- One sheet of the stator stack in a 12-slot, 8-pole motor. The stack is 50 mm long.
- All sizes are from the bore's axis.
- Outside: a housing bore of 54.00 mm. The stack must stay tight in it when warm, as the housing then grows 0.02 mm more than the stack.
- Inside: a rotor 27.5 mm across. A bearing 28.0 mm across passes through the stator at assembly.
- Each tooth takes a needle-wound coil of 60 turns of 0.425 mm wire. Slots are lined with 0.25 mm paper, and the needle needs a 1.5 mm lane.
- Each tooth carries 0.29 mWb at up to 533 Hz.
- Stacking and fitting tools must find the stack's angle.
- 143,000 sheets a year.

At 533 Hz eddy currents rule out thick sheet, so this is 0.35 mm M270-35A. 143 sheets make 50.05 mm. At 143,000 a year a stamping die pays, and varnish-coated strip lets the sheets bond.

The outside is 54.05 mm. That is 0.05 mm tight when cold and still about 0.03 mm when warm. The 28.5 mm bore gives the passing bearing 0.25 mm of play a side and the rotor a 0.5 mm gap.

Teeth are 4 mm wide: 0.29 mWb/(4 × 50 × 0.97 mm²) = 1.5 T. The slot mouth is 2 mm, so the paper can reach 0.25 mm past each tooth tip and still leave the needle its 1.5 mm. The yoke is 2.8 mm at its narrowest.

A round notch in the rim, 1.25 mm deep, gives the angle. It sits behind a tooth, where the iron runs on inward and is not pinched.

CAD program (CadQuery, mm):

```python
"""Lamination."""

from math import cos, radians, sin, tan
import cadquery as cq

bearing_d = 28
seat_d = 54
slots = 12
sheet_t = 0.35
stator_d = seat_d + 0.05
stator_bore = bearing_d + 0.5  # the front bearing leads the rotor through it, with half the play of the air gap
tooth_w, shoe_at, yoke_at, slot_mouth, slot_r = 4, 15.25, 23.4, 2, 0.5
index_d, index_angle = 2.5, 225  # the notch that turns the stack on the stacking mandrel and the shrinking tool
half_slot = radians(180 / slots)


def polar(r, angle):
    return r * cos(radians(angle)), r * sin(radians(angle))


def beside_tooth(along, across):
    """A point given from the tooth's centre line, in the frame of the slot that lies clockwise of it."""
    return along * cos(half_slot) + across * sin(half_slot), along * sin(half_slot) - across * cos(half_slot)


def up_to_lane(along, lane):
    """How far from the tooth's centre line a lane of that width begins, in the middle of the slot."""
    return along * tan(half_slot) - lane / 2 / cos(half_slot)


def slot_outline(mouth_r):
    """The corners (x, y, radius) of the slot on the x axis, from its mouth at mouth_r round to the other side."""
    side = [(mouth_r, slot_mouth / 2, 0), (*beside_tooth(shoe_at, up_to_lane(shoe_at, slot_mouth)), 0.3),
            (*beside_tooth(shoe_at, tooth_w / 2), slot_r), (*beside_tooth(yoke_at, tooth_w / 2), slot_r)]
    return [(x, -y, r) for x, y, r in side] + [(yoke_at / cos(half_slot), 0, slot_r)] + side[::-1]


def stator_sheet(outer, bore):
    """Yoke and teeth, with a slot on the x axis."""
    corners = slot_outline(bore / 2 - 1)
    outline = cq.Sketch().polygon([c[:2] for c in corners + corners[:1]])
    for x, y, r in corners[1:-1]:
        outline = outline.reset().vertices(cq.selectors.NearestToPointSelector((x, y, 0))).fillet(r)
    slot = cq.Workplane("XY").placeSketch(outline.reset()).extrude(sheet_t)

    sheet = cq.Workplane("XY").circle(outer / 2).circle(bore / 2).extrude(sheet_t)
    for i in range(slots):
        sheet = sheet.cut(slot.rotate((0, 0, 0), (0, 0, 1), i * 360 / slots))
    return sheet


index_spot = polar(stator_d / 2, index_angle)

notch = cq.Workplane("XY").moveTo(*index_spot).circle(index_d / 2).extrude(sheet_t)
lamination = stator_sheet(stator_d, stator_bore).cut(notch)

result = lamination
```
